A carriage of about 26 kg runs at 45 mm/s, and the rotor of its geared motor counts as about 20 kg more. If its sensor fails, it meets a fixed metal block, and its motor goes on pushing with up to 900 N. Please design the cushion on that block. The block's end face is 28 mm wide and 17 mm high. What strikes it is the edge of a 12 mm thick aluminium plate, flat over the middle 22 mm of the width and lying within the face's height. The same cushion also ends the travel of a hand-moved slide of about 2.7 kg, whose steel guide block strikes it at up to about 0.4 m/s, with no motor behind it. Some oil from the guides will reach it. Each machine has four; 80 a year.

Both impacts are mild: ½ x 46 x 0.045² = 0.05 J from the carriage, and ½ x 2.7 x 0.4² = 0.2 J from the slide. A push that rises to 900 N over only 1 mm of give already takes up ½ x 900 x 0.001 = 0.45 J. The lasting push of the motor is what sizes the pad.

It is a block of NBR, which stands guide oil, laser-cut from 6 mm sheet and glued to the metal. No mould is worth making for 80 a year. The pad is 22 mm wide and 17 mm high with 1 mm corners. Its height is that of the block, so it needs no aligning upwards. Its width matches the flat of the striking edge and leaves 3 mm of metal at each side, where the rubber can bulge without being peeled off.

The plate's edge touches 22 x 12 mm, so 900 N presses with 3.4 MPa. The rubber gives visibly at that, but 6 mm of it keeps metal off metal. The plain shape has no top or bottom, and the same pad serves both slides.

The part in CadQuery (millimetres):

```python
"""Stop pad."""

import cadquery as cq

STOP_H = 17
STOP_PAD = 6
STOP_PAD_W = 22

pad = (
    cq.Workplane("XY")
    .box(STOP_PAD_W, STOP_H, STOP_PAD, centered=(True, True, False))
    .edges("|Z")
    .fillet(1)
)

result = pad
```
